Each phase of the supply arrives on a flat cable pad that stands at right angles to the breaker's terminal. Two connectors per phase, one on each face of the terminal, join the two and share 1,600 A. That makes six per unit, 7,200 a year. I want one part for all six, although one pad stands left of its terminal and the others right.

Measure from the centre of the terminal's four-hole pattern (44.45 square, M12). The terminal is 75 mm wide and ends 38 below. The cable pad's face is 48.5 mm to the side. Its two M12 holes for each connector are 44.45 apart vertically, 54 mm out from the terminal's face. All joints use 30 mm washers.

An insulating sheet lies 41 mm above. Below, sockets for the cable nuts need the space from 47 mm down.

Air is at 40 °C and the joints may rise 65 K.

Two flat faces at right angles call for an angle. Its section is constant, so it is extruded in aluminium 6101, sawn to 76 mm, drilled and tinned. At 7,200 a year the die is soon paid for, and no bend radius takes up room in the corner.

The foot is 86 mm wide: it covers the terminal's 75 and runs on to the cable pad. The leg stands 72 mm out from the terminal, 18 past its bolts, enough for the 15 mm radius of a washer. In the corner, the terminal's bolts are 16.3 mm from the leg, so their washers lie flat too.

Both walls are 10 mm. Each angle takes 800 A, which is 800 / ((76 − 27) × 10) = 1.6 A/mm² between two 13.5 mm holes.

The holes are symmetrical about the middle of the length. Turned over, the same piece fits the terminal's other face, or a pad on the other side.

The part in build123d (millimetres):

```python
"""Pad angle."""

from functools import cache
from build123d import *

M12_HOLE = 13.5
TERMINAL_W = 75
NEMA = 44.45
NEMA_4 = [(i * NEMA / 2, j * NEMA / 2) for i in (-1, 1) for j in (-1, 1)]
PAD_HEEL = 48.5
ANGLE_T, ANGLE_H, ANGLE_LEG, ANGLE_BOLT, PROFILE_R = 10, 76, 72, 54, 1


def outline(points, r=0):
    """A polygon; a third number at a corner is its own radius."""
    with BuildSketch() as sketch:
        with BuildLine():
            Polyline(*[p[:2] for p in points], close=True)
        make_face()
        for p in points:
            if radius := p[2] if len(p) > 2 else r:
                fillet(sketch.vertices().sort_by_distance((*p[:2], 0))[0], radius)
    return sketch.sketch


def circles(d, points=((0, 0),)):
    with BuildSketch() as sketch:
        with Locations(*points):
            Circle(d / 2)
    return sketch.sketch


def about(size, middle=0):
    return middle - size / 2, middle + size / 2


def along(axis, sketch, limits, mode=Mode.ADD):
    """Extrudes a sketch between two limits. Along X it lies in (Y, Z), along Y in (X, Z), along Z in (X, Y)."""
    low, high = sorted(limits)
    plane = {"X": Plane.YZ.offset(low), "Y": Plane.XZ.offset(-high), "Z": Plane.XY.offset(low)}[axis]
    extrude(plane * sketch, high - low, dir=plane.z_dir, mode=mode)


def cut(axis, sketch, limits):
    along(axis, sketch, limits, Mode.SUBTRACT)


ANGLE_SECTION = [(-PAD_HEEL, 0), (TERMINAL_W / 2, 0), (TERMINAL_W / 2, ANGLE_T), (ANGLE_T - PAD_HEEL, ANGLE_T), (ANGLE_T - PAD_HEEL, ANGLE_LEG), (-PAD_HEEL, ANGLE_LEG)]


@cache
def make_pad_angle():
    """Extruded angle; one on each face of a terminal. It is drawn lying on its foot: Y is the vertical, and Z runs out from the terminal's face."""
    with BuildPart() as angle:
        along("Y", outline(ANGLE_SECTION, PROFILE_R), about(ANGLE_H))
        cut("Z", circles(M12_HOLE, NEMA_4), (0, ANGLE_T))
        cut("X", circles(M12_HOLE, [(y, ANGLE_BOLT) for y in about(NEMA)]), (-PAD_HEEL, ANGLE_T - PAD_HEEL))
    return angle.part


result = make_pad_angle()
```
